At each end of a fan box, air on its way down to a filter must pass a screen that slows and spreads it, about half open. From the fan's axis, the space is bounded by side walls at x = ±282.6 mm, an end wall at y = 563.5 and the upright rim of a solid floor, which runs from y = 380 at the left wall to 258 at the right; the screen must join all four stiffly, with rivet holes 16 mm above its underside (five in the rim and five in the end wall at 128 mm spacing, one in each side wall at y = 528), because the fan turns at 22.5 revolutions a second. Some 0.23 m³/s passes each screen, mass is tight, and 4,000 are needed a year for indoor air.

Holes of 12 mm, 16 mm apart in staggered rows 14 mm apart, leave 113 / 224 = 50% open. There are 518 of them, or 0.059 m², so the air passes at about 4 m/s.

That is two million equal holes a year. A turret punch makes each with one stroke of a standard round tool, and the sheet is levelled before it is folded.

The material is aluminium 5052-H32, 0.91 mm thick, about 0.5 kg lighter than the same piece in steel. A perforated sheet is limp, so all four edges turn up 24 mm. These rims stiffen it and carry the rivets to floor, end wall and side walls. They stop 8 mm short of each corner, which keeps the bends apart. Plain margins round the holes let the edges fold cleanly.

The model, in FreeCAD:

```python
"""Baffle, the screen at one end of the fan box.

x and y run from the fan's axis, z up from the outside of the box's top; the screen's underside lies at z = -111.09."""

import math

import FreeCAD as App
import Part
from FreeCAD import Vector

SHEET, BEND_R = 0.91, 1
HEAVY = 1.52
SETBACK = SHEET + BEND_R
RIVET_HOLE = 3.4
LENGTH = 1175
BODY_W = 567
INSIDE = BODY_W / 2 - SHEET  # what goes between the walls is bent to this size +0/-0.4
END_FLANGE = 24
PANEL_Y = LENGTH / 2 - END_FLANGE
DECK_Z = -112
DECK_LONG = 378
DECK_SHORT = 256
DECK_TOP, DECK_HALF = DECK_Z + SHEET, INSIDE - SETBACK
DECK_SLANT = math.degrees(math.atan2(DECK_LONG - DECK_SHORT, 2 * DECK_HALF))
RIM_TOP, RIM_GAP, RIM_RIVETS_X = -87, 8, [128 * k for k in range(-2, 3)]
RIM_RIVET_Y, RIM_RIVET_Z = 528, -95
BAFFLE_END, BAFFLE_OFFSET = PANEL_Y - SETBACK, 2 * SETBACK / math.cos(math.radians(DECK_SLANT))
VENT_Y, VENT_D, VENT_PITCH, VENT_ROW, VENT_MARGIN = 549, 12, 16, 14, 18

X, Y, Z = Vector(1, 0, 0), Vector(0, 1, 0), Vector(0, 0, 1)


def twice(places):
    """The places, and the same half a turn round the fan."""
    return [App.Placement(Vector(), App.Rotation(Z, turn)) * place for turn in (0, 180) for place in places]


def on_side(y, z):
    return App.Placement(Vector(-BODY_W / 2, y, z), App.Rotation(Y, -90))


def on_panel(x, z):
    return App.Placement(Vector(x, PANEL_Y + SHEET, z), App.Rotation(X, -90))


def deck_edge(x):
    return (DECK_LONG + DECK_SHORT) / 2 - (DECK_LONG - DECK_SHORT) / 2 * x / DECK_HALF


panel_rivets = twice([on_panel(x, RIM_RIVET_Z) for x in RIM_RIVETS_X])
rim_rivets = twice([on_side(y, RIM_RIVET_Z) for y in (-RIM_RIVET_Y, RIM_RIVET_Y)])
deck_middle = App.Placement(Vector(0, deck_edge(0), 0), App.Rotation(Z, -DECK_SLANT))
baffle_rivets = twice([deck_middle * App.Placement(Vector(x, SETBACK + SHEET, RIM_RIVET_Z), App.Rotation(X, -90)) for x in RIM_RIVETS_X])


def pierce(shape, places, d):
    """Holes through the sheets that lie at these places."""
    hole = Part.makeCylinder(d / 2, 4 * HEAVY, Vector(0, 0, -2 * HEAVY))
    return shape.cut([hole.transformed(place.toMatrix()) for place in places])


def rim(a, b, z):
    """A tray's edge from a to b, turned up; the tray lies to the left, its underside at z."""
    a, b = Vector(*a), Vector(*b)
    length = (b - a).Length - 2 * RIM_GAP
    along = (b - a).normalize()
    out = along.cross(Z)
    start = a + along * RIM_GAP

    def at(x, height):
        return start + out * x + Z * height

    bend_z, half = z + SETBACK, math.sqrt(0.5)
    outer = Part.Arc(at(0, z), at(SETBACK * half, bend_z - SETBACK * half), at(SETBACK, bend_z))
    wall = Part.makePolygon([at(SETBACK, bend_z), at(SETBACK, RIM_TOP), at(BEND_R, RIM_TOP), at(BEND_R, bend_z)])
    inner = Part.Arc(at(BEND_R, bend_z), at(BEND_R * half, bend_z - BEND_R * half), at(0, z + SHEET))
    foot = Part.LineSegment(at(0, z + SHEET), at(0, z))
    section = Part.Wire([outer.toShape()] + wall.Edges + [inner.toShape(), foot.toShape()])
    return Part.Face(section).extrude(along * length)


def vent_rows():
    """The baffle's staggered holes, row by row."""
    across = int((DECK_HALF - VENT_MARGIN) / VENT_PITCH)
    rows = [[((k + j % 2 / 2) * VENT_PITCH, y) for k in range(-across, across + 1 - j % 2)] for j, y in enumerate(range(VENT_Y, DECK_SHORT, -VENT_ROW))]
    return [kept for row in rows if (kept := [(x, y) for x, y in row if y > deck_edge(x) + BAFFLE_OFFSET + VENT_D])]


vents = True

outline = [(-DECK_HALF, BAFFLE_END), (-DECK_HALF, DECK_LONG + BAFFLE_OFFSET), (DECK_HALF, DECK_SHORT + BAFFLE_OFFSET), (DECK_HALF, BAFFLE_END)]
tray = Part.makePolygon([Vector(x, y, DECK_TOP) for x, y in outline + outline[:1]])
baffle = Part.Face(tray).extrude(Vector(0, 0, SHEET))
baffle = baffle.multiFuse([rim(a, b, DECK_TOP) for a, b in zip(outline, outline[1:] + outline[:1])]).removeSplitter()
baffle = pierce(baffle, rim_rivets + baffle_rivets + panel_rivets, RIVET_HOLE)
if vents:
    baffle = pierce(baffle, [App.Placement(Vector(x, y, DECK_TOP), App.Rotation()) for row in vent_rows() for x, y in row], VENT_D)

result = baffle
Part.show(result)
```
